- Keeps six live transistor tabs, up to 67 V, off a bare aluminium bar, and must let 7 W through under each.
- Datum: the bar's centre. The bar is 20 mm wide and 106 long.
- Tab holes lie 3 mm in front of the centre line, at ±6.5, ±23.5 and ±36.5 along it. Tabs are 10 mm wide and reach from 2.8 mm in front of their holes to 12.8 behind; bare legs leave at the rear.
- Bushes, 3.6 mm in diameter, pass through. Round each, the bar is relieved to 6.5 mm.
- Screw heads, 5.6 mm across, sit on the bar at ±48.
- Laid in heat-conducting paste. Needed: 40,000 a year.

Heat wants this thin and handling wants it whole. PET at 0.1 mm insulates far beyond 67 V. With about 123 mm² of contact it costs 5.4 K/W, or 38 K at 7 W; twice the thickness would double that.

One strip for all six transistors is quicker to lay than six pieces, and a steel-rule die cuts outline and holes together. It is 88 mm long, which covers 2.5 mm past the outer tabs and ends 1.2 mm before the screw heads.

The width is 24 mm, set off to the rear: 1 mm past the bar in front and 3 mm behind, where the bare legs pass over its edge. Holes of 3.7 mm fit closely round the bushes, so the film itself locates on them and still overhangs the bar's relief by 1.4 mm all round.

The model, in CadQuery:

```python
"""Insulating film. X points to the front and Y along the bar; the origin is the film's own centre, on its underside, 1 mm behind the bar's centre line."""

import cadquery as cq

BRIDGES = [31, 61, 91]  # y of each motor's three half bridges
FETS = [side * y + step for side in (1, -1) for y in BRIDGES for step in (-6.5, 6.5)]
FET_X = 102
FILM_T = 0.1
BAR_X = 99
BAR_Y = 61
BAR_TAPS = [(FET_X - BAR_X, y - BAR_Y) for y in FETS if y > 0]
FILM_SIZE, FILM_R, FILM_HOLE_D = (24, 88), 1, 3.7
FILM_X = BAR_X - 1  # it stands 3 past the bar's edge under the transistors' legs
FILM_HOLES = [(FET_X - FILM_X, y) for _, y in BAR_TAPS]

result = (
    cq.Workplane("XY")
    .rect(*FILM_SIZE)
    .extrude(FILM_T)
    .edges("|Z")
    .fillet(FILM_R)
    .cut(
        cq.Workplane("XY")
        .pushPoints(FILM_HOLES)
        .circle(FILM_HOLE_D / 2)
        .extrude(FILM_T)
    )
)
```
